We need the piece that carries an android's nodding actuator on top of her neck post. Take the centre of the post's top face as datum, x to her left, y back, z up.

The post has a 30 mm face with a spigot 14 mm across and 3 mm high. It has four M3 threads on a 22 mm circle, at 45° to the axes, and a 2 mm dowel at radius 12.5 mm, 25° from +x towards +y.

The actuator is 40 mm across and 45 mm long. It lies along x, centred at z = 45, with its rear face at x = −22.5. That face has the same spigot and threads, and its 2 mm dowel is 12.5 mm behind the axis.

The head's drives can put 6 N m on the piece about either horizontal axis. It works indoors, hidden under the neck's skin. We build 40 a year.

Two flanges at right angles, one under the actuator and one behind it, make an L. Aluminium angle of 6.35 mm already has that shape, so I saw off a length and mill the rest. A bent sheet would leave the right angle to the bender, and the angle between the two axes matters here.

The worst load is 6 N m about y, which bends the upright leg across its thin side. At its lower two screw holes the section modulus is (32 − 2 × 3.4) × 6.35² / 6 = 169 mm³, so the stress is 35 MPa, far below what 6061-T6 yields at.

Both legs are 32 mm wide with round ends, which covers the post's 30 mm face. The bores are 45 mm and 28.85 mm from the heel: the height of the nod axis, and half the actuator plus the leg. Each has a 14 mm H7 pilot, four 3.4 mm holes and a 2.03 mm dowel hole, so the joint's zero survives a change of actuator. It is tumbled and anodised black.

The part in FreeCAD (millimetres):

```python
"""Neck link. The origin is the middle of the heel, at x = -28.85 from the brief's datum; here x points up, y forward and z to her left."""

import math
import FreeCAD as App
import Part
from FreeCAD import Vector

X = Vector(1, 0, 0)
Z = Vector(0, 0, 1)
A40 = dict(length=45, circle=22, count=4, thread=3, pilot=14)
DOWEL_OUT = 1.5
PLATE = 6.35
SPOOL_DOWEL = 25  # degrees to the post's dowel, from the brief's +x towards its +y
NECK_SPAN = A40["length"] / 2 + PLATE
NECK_LINK = dict(width=32, a=45, size_a=A40, b=NECK_SPAN, size_b=A40, dowels_a=(270,), dowels_b=(SPOOL_DOWEL,))  # each leg's axis from the heel, its flange, and its dowels (180 is toward the heel)
CLEARANCE = {3: 3.4, 4: 4.5, 5: 5.5, 8: 9}
FIT = 0.03  # a reamed hole is so much over the pin that slides or runs in it, and so much under the pin that is pressed in


def circle_of(diameter, count, first=0.5):
    return [(diameter / 2 * math.cos(a), diameter / 2 * math.sin(a)) for a in (math.tau * (k + first) / count for k in range(count))]


def bolts(size):
    return circle_of(size["circle"], size["count"])


def dowel(size, angle=0):
    return circle_of(size["circle"] + 2 * DOWEL_OUT, 1, angle / 360)[0]


def dowel_d(size):
    return size["thread"] - 1


def leg(reach, width, size, dowels):
    r = width / 2
    corners = [Vector(reach, r, 0), Vector(0, r, 0), Vector(0, -r, 0), Vector(reach, -r, 0)]
    end = Part.Arc(corners[3], Vector(reach + r, 0, 0), corners[0]).toShape()
    outline = Part.Wire(Part.makePolygon(corners).Edges + [end])
    plate = Part.Face(outline).extrude(Vector(0, 0, PLATE))

    holes = [(0, 0, size["pilot"])]  # H7
    holes += [(x, y, CLEARANCE[size["thread"]]) for x, y in bolts(size)]
    holes += [(*dowel(size, turn), dowel_d(size) + FIT) for turn in dowels]
    return plate.cut([Part.makeCylinder(d / 2, PLATE + 2, Vector(reach + x, y, -1)) for x, y, d in holes])


link = NECK_LINK

leg_a = leg(link["a"], link["width"], link["size_a"], link["dowels_a"])
leg_b = leg(link["b"], link["width"], link["size_b"], link["dowels_b"])

# the second leg stands along z, with its thickness along x
upright = App.Placement(Vector(0, 0, 0), App.Rotation(X + Z, 180))
angle = leg_a.fuse(leg_b.transformed(upright.toMatrix())).removeSplitter()

result = angle
Part.show(result)
```
